Customers' tooling bolts to this turning top plate of an indexing table. Datum: table axis, z = 0 on the spindle's disc, which carries it; all the plate's holes lie on a 58 mm circle.

- Disc: 70 mm across, with a hub of 48.98 mm standing up to z 3.6. M4 threads at 45, 105, 165, 225, 285 and 345°; a 4 mm dowel at 75° stands 2.4 mm high.
- The disc has open lock holes out to 33 mm radius; trapped air must escape from them.
- Tooling: M4 at 15, 135, 195 and 315°; 4 H7 pin at 255°. The tooling's face lies flat on the plate and must clear the hub.
- Below the edge: a soft wiping bead on a 78.1 mm circle, its free top at z 1.0. It needs about 0.2 mm of pressing.
- Mounting screws: their counterbores, with chamfers, begin 41.1 mm from the axis and must stay reachable.
- Height: up to z 4.2.
- Loads: 3.5 kN down, 3.1 kN sideways, 50 Nm of torque, 73 Nm of tilt. Face run-out under 0.05 mm.
- 400 a year.

Run-out and threads decide the material. C45 is turned, drilled and tapped, then ground on both faces so that they are parallel, and blackened. The 4.2 mm thickness puts the tooling face 0.6 mm above the hub.

The 49 mm bore centres on the hub with 0.02 mm of play. Six low-head screws sit in counterbores 3 mm deep, below the tooling face. Their floors are only 1.2 mm thick, which limits how hard the screws may be tightened. Tilt about the edge of the 65 mm foot pulls the hardest-loaded screw with about 510 N, or 19 MPa in shear through its floor. The dowel takes the torque: 50 / 0.029 = 1,720 N, or 137 MPa in shear if the screws give no grip. Its hole is blind, so the face above stays closed.

The plate rests on the disc only out to 65 mm. From there its underside steps up 0.8 mm. The step leaves the lock holes a 0.5 mm opening to breathe and presses the bead by 0.2 mm. At 78.5 mm the rim covers the bead's crown and leaves the mounting screws free.

The part in CadQuery (millimetres):

```python
"""Plate. Here z = 0 lies 40.8 mm below the disc's face, from which the brief measures."""

from math import cos, radians, sin
import cadquery as cq

PIN_FIT = 0.02  # a dowel is so much tight in one piece, and free in the other
PLATE_D, PLATE_TOP, RIM_Z, PLATE_CHAMFER = 78.5, 45, 41.6, 0.4
HUB_D = 49
PLATE_FOOT = 65  # leaves the disc's lock holes a vent
PLATE_R, PLATE_TURN = 29, 45  # circle of all holes, and the angle of the first screw
PLATE_SCREWS = [PLATE_TURN + 60 * k for k in range(6)]
TOOL_TAPS = [PLATE_TURN + a for a in (-30, 90, 150, 270)]  # M4, for the tooling
TOOL_DOWEL, TOOL_DOWEL_D = PLATE_TURN + 210, 4  # H7, for the tooling
PLATE_PIN_AT, PLATE_PIN = PLATE_TURN + 30, 4
PLATE_PIN_HOLE = [(PLATE_PIN + PIN_FIT, 2.6), (3.8, 3.2)]
PLATE_SINK, SINK_CHAMFER = (7.5, 3), 0.3
FLANGE_TOP = 40.8
M4_CLEAR = 4.5


def around(radius, angles):
    return [(radius * cos(radians(a)), radius * sin(radians(a))) for a in angles]


plate = (
    cq.Workplane("XZ")
    .polyline([
        (HUB_D / 2, FLANGE_TOP), (PLATE_FOOT / 2, FLANGE_TOP), (PLATE_FOOT / 2, RIM_Z),
        (PLATE_D / 2, RIM_Z), (PLATE_D / 2, PLATE_TOP), (HUB_D / 2, PLATE_TOP),
    ])
    .close()
    .revolve(360, (0, 0, 0), (0, 1, 0))
)
plate = plate.edges(cq.selectors.RadiusNthSelector(0)).chamfer(0.5)
plate = plate.faces(">Z").edges(cq.selectors.RadiusNthSelector(-1)).chamfer(PLATE_CHAMFER)

# screw holes, with a chamfer at the mouth
plate = (
    plate.faces(">Z").workplane(origin=(0, 0, PLATE_TOP))
    .pushPoints(around(PLATE_R, PLATE_SCREWS))
    .cboreHole(M4_CLEAR, *PLATE_SINK)
)
mouth = cq.Solid.makeCone(PLATE_SINK[0] / 2, PLATE_SINK[0] / 2 + SINK_CHAMFER, SINK_CHAMFER)
mouths = (
    cq.Workplane("XY", origin=(0, 0, PLATE_TOP - SINK_CHAMFER))
    .pushPoints(around(PLATE_R, PLATE_SCREWS))
    .eachpoint(lambda loc: mouth.moved(loc), True)
)
plate = plate.cut(mouths)

# tooling holes
plate = (
    plate.faces(">Z").workplane(origin=(0, 0, PLATE_TOP))
    .pushPoints(around(PLATE_R, TOOL_TAPS))
    .hole(4)
)
plate = (
    plate.faces(">Z").workplane(origin=(0, 0, PLATE_TOP))
    .pushPoints(around(PLATE_R, [TOOL_DOWEL]))
    .hole(TOOL_DOWEL_D)
)

# stepped pin hole, from below
for d, depth in PLATE_PIN_HOLE:
    plate = (
        plate.faces("<Z").workplane(origin=(0, 0, FLANGE_TOP))
        .pushPoints(around(PLATE_R, [-PLATE_PIN_AT]))
        .hole(d, depth)
    )

result = plate
```
